A drone's rotor arm is a carbon tube that must plug into the body and come out again for transport. Design the fitting on its root end. The datum is the centre of the inner support, and distances run outward.

1. Two supports with 76 mm bores, each 12 mm thick, stand at 0 and 150 mm. They clamp once the arm is home.
2. The tube is 70 mm outside and starts at 30 mm. It must not be weakened by clamping.
3. An electrical plug, 70.2 mm in diameter and 30 mm long, sits in the inner end from -6 mm. A 3 mm pin at 17 mm sets its angle.
4. A vertical 8 mm pin at 150 mm fixes the arm's twist.
5. The arm enters through an opening 90 mm high.
6. Rotor lift of 1,283 N acts at 1,225 mm.
7. It is fitted by hand, in dirt and frost.
8. 900 a year.

I put a metal sleeve over the tube, turned and bored from 6061-T6 tube and anodised. The clamps then press on metal. The 70.4 mm bore leaves 0.2 mm all round for epoxy, injected through two 3 mm ports. The bond runs from 30 to 345 mm, 4.5 tube diameters.

A close fit along the whole length would jam. Only two 13 mm lands are full size, 75.92 mm, the inner one for 11 mm behind a 2 mm lead-in; between them the sleeve is 74 mm. The inner land passes the outer support, the arm hangs loose, and then both lands enter together. An 80 mm collar stops against the outer support, which lines up the cross hole, and still passes the 90 mm opening.

At the outer support the moment is 1,283 × 1.075 = 1.38 kN m. The 74 mm section alone would see about 190 MPa, below yield, and the bonded tube shares the load. Beyond the collar the sleeve tapers back to 74 mm, and its mouth is flared to guide the tube in.

The model, in FreeCAD:

```python
"""Arm sleeve. Z runs outward along the arm, Y up; the brief's datum, the centre of the inner support, is at z = 675."""

import FreeCAD as App
import Part
from FreeCAD import Vector

CLOSE_M8 = 8.4
CLAMP_R = (675, 825)
CLAMP_T = 12
SLEEVE_D, SLEEVE_PLAY, SLEEVE_BORE, SLEEVE_FROM, SLEEVE_TO = 76, 0.08, 70.4, CLAMP_R[0] - CLAMP_T / 2, 1020
SLEEVE_WAIST, SLEEVE_COLLAR, GLUE_PORTS = 74, (80, 5), (760, 930)  # collar: diameter, length
PLUG_PIN_R = 692
RING_PIN_D = 3


def drilled(at, along, d, depth):
    """The room that a drill leaves, from 1 mm above the surface."""
    return Part.makeCylinder(d / 2, depth + 1, at - along, along)


def turning(section):
    """A turned part from its half section, (radius, z)."""
    points = [Vector(r, 0, z) for r, z in section]
    face = Part.Face(Part.makePolygon(points + points[:1]))
    return face.revolve(Vector(0, 0, 0), Vector(0, 0, 1), 360)


SLEEVE_R, SLEEVE_STOP, SLEEVE_LAND = (SLEEVE_D - SLEEVE_PLAY) / 2, CLAMP_R[1] + CLAMP_T / 2, CLAMP_T + 1
SLEEVE_ROOT = [(SLEEVE_R - 1, SLEEVE_FROM), (SLEEVE_R, SLEEVE_FROM + 2), (SLEEVE_R, SLEEVE_FROM + SLEEVE_LAND), (SLEEVE_WAIST / 2, SLEEVE_FROM + SLEEVE_LAND + 4),
               (SLEEVE_WAIST / 2, SLEEVE_STOP - SLEEVE_LAND - 4), (SLEEVE_R, SLEEVE_STOP - SLEEVE_LAND), (SLEEVE_R, SLEEVE_STOP), (SLEEVE_COLLAR[0] / 2, SLEEVE_STOP)]
SLEEVE_TIP = [(SLEEVE_COLLAR[0] / 2, SLEEVE_STOP + SLEEVE_COLLAR[1]), (SLEEVE_WAIST / 2, SLEEVE_STOP + SLEEVE_COLLAR[1] + 12), (SLEEVE_WAIST / 2, SLEEVE_TO - 0.4),
              (SLEEVE_WAIST / 2 - 0.4, SLEEVE_TO)]
SLEEVE_MOUTH = [(SLEEVE_BORE / 2 + 0.6, SLEEVE_TO), (SLEEVE_BORE / 2, SLEEVE_TO - 2)]
SLEEVE_HOLES = [drilled(Vector(0, SLEEVE_D / 2, CLAMP_R[1]), Vector(0, -1, 0), CLOSE_M8, SLEEVE_D + 1),
                drilled(Vector(0, SLEEVE_WAIST / 2, PLUG_PIN_R), Vector(0, -1, 0), RING_PIN_D, 4),
                *[drilled(Vector(SLEEVE_WAIST / 2, 0, r), Vector(-1, 0, 0), 3, 4) for r in GLUE_PORTS]]

sleeve = turning([(SLEEVE_BORE / 2, SLEEVE_FROM), *SLEEVE_ROOT, *SLEEVE_TIP, *SLEEVE_MOUTH])
sleeve = sleeve.cut(SLEEVE_HOLES)

result = sleeve
Part.show(result)
```
